The 45 mm pin from which a harvester head hangs passes through two cheeks of the crane's tip. On the side away from its head the pin stands 1.5 mm proud of the outer cheek and has an M20 thread in its end. This cap closes that end and keeps the cheek from working off the pin. When the load jerks while it hangs 25 degrees to one side, 24 kN act along the pin. The cheek's outer face is flat for at least 44 mm round the axis, and the space beyond it is free. The joint swings all day in frost and wet. Seventy are needed a year.

The cap must sit on the pin and not on the cheek, or its bolt would squeeze the cheeks together and bind the joint. Its flat face therefore rests on the proud end of the pin, and 1.5 mm stay free to the cheek. The flange is 84 mm in diameter, so it overlaps the 45 mm bore by almost 20 mm all round.

It is turned from S355 bar with a 22 mm hole for an M20 bolt. The 24 kN put about 98 MPa on the bolt's 245 mm². At 33 mm height the cap gives the bolt a long grip, which keeps its tension better under shocks. Above the 14 mm flange the body is 68 mm in diameter, room enough for a wide locking washer.

The part in build123d (millimetres):

```python
"""Brake cap."""

import math
from build123d import *

CLEARANCE = {3: 3.4, 4: 4.5, 5: 5.5, 6: 6.6, 8: 9, 10: 11, 12: 13.5, 16: 17.5, 20: 22}
CAP_H = 33


def rounded_path(corners, closed):
    """Lines through the corners, with a tangent arc at each that has a radius."""
    points, ends, edges = [Vector(c[0], c[1]) for c in corners], [], []
    for k, (corner, point) in enumerate(zip(corners, points)):
        if len(corner) < 3:
            ends.append((point, point))
            continue
        back, on = (points[k - 1] - point).normalized(), (points[(k + 1) % len(points)] - point).normalized()
        half = math.radians(back.get_angle(on)) / 2
        reach, rise = corner[2] / math.tan(half), corner[2] / math.sin(half) - corner[2]
        ends.append((point + back * reach, point + on * reach))
        edges.append(Edge.make_three_point_arc(ends[-1][0], point + (back + on).normalized() * rise, ends[-1][1]))
    for k in range(0 if closed else 1, len(points)):
        if (ends[k][0] - ends[k - 1][1]).dot(points[k] - points[k - 1]) <= 0:
            raise ValueError(f"the radii at {corners[k - 1]} and {corners[k]} overlap")
        edges.append(Edge.make_line(ends[k - 1][1], ends[k][0]))
    return Wire(edges)


def outline(corners, plane=Plane.XY):
    with BuildSketch(plane) as sketch:
        add(Face(rounded_path(corners, True)))
    return sketch.sketch


def turned(corners):
    """The half section (radius, z) of a round piece."""
    return outline(corners, Plane.XZ)


bore = CLEARANCE[20] / 2
with BuildPart() as part:
    revolve(turned([(bore, 0), (42, 0), (42, 12), (40, 14), (34, 14), (34, CAP_H - 3), (31, CAP_H), (bore, CAP_H)]), Axis.Z)

result = part.part
```
